A small toothed belt in a robot's forearm runs between two equal pulleys. Each has a fixed flange on one side only. This part closes the other side, keeps the belt on, and holds the pulley on its shaft.

Datum: the pulley's open end face, on its axis.
- Pulley: 18 teeth, rim 27.5 mm across, fixed flange 33 mm. The belt is 9 mm wide on a 10.5 mm face, and its back is 30.9 mm across.
- Shaft: 8 mm, keyed, ending 0.5 mm below the face, with an M3 thread in its end. The screw's head is 5.7 mm across.
- A cover's inner side is 5.3 mm from the face.
- Up to 3,000 rpm both ways. The key takes the torque; the belt only leans on this part lightly.
- It comes off whenever the belt is changed.
- Two per robot, so 600 a year.

All that is asked is a flat disc with a hole. Laser cutting from 1.5 mm DC01 makes it in one step, and zinc plating keeps rust away from the belt. Leaving this side of the pulley open and closing it with a loose disc also lets the belt slip on sideways.

The disc is 33 mm across, like the fixed flange opposite. It stands 1 mm above the belt's back all round, so the belt cannot climb over it.

The hole is 3.4 mm for the M3 screw. The screw's head is smaller than the 8 mm bore, so the disc has to bridge that bore and carry the clamping force out to the pulley's face. This is why it is steel. As the shaft ends 0.5 mm lower, the disc presses on the pulley and not on the shaft. Disc and screw head together stay within the 5.3 mm under the cover.

The model, in build123d:

```python
"""Pulley cheek."""

from typing import NamedTuple
from build123d import *

CLEAR = {3: 3.4, 4: 4.5, 5: 5.5, 6: 6.6, 8: 9, 10: 11, 12: 14}
SHEET = 1.52


class Motor(NamedTuple):
    watts: int
    frame: float
    flange: float
    pilot: float
    circle: float
    screw: int
    body: float
    brake: float
    encoder: float
    can: float
    shaft: float
    reach: float
    key: float
    keyway: float
    end: int
    outlet: float


MOTOR_100 = Motor(100, 40, 5, 30, 46, 4, 56, 29, 20, 38, 8, 25, 3, 5.4, 3, 22)  # 40 mm servo flange, with flying leads
WRIST_CHEEK_R = 16.5
radius = WRIST_CHEEK_R
screw = MOTOR_100.end

with BuildPart() as part:
    with BuildSketch():
        Circle(radius)
        Circle(CLEAR[screw] / 2, mode=Mode.SUBTRACT)
    extrude(amount=SHEET)

result = part.part
```
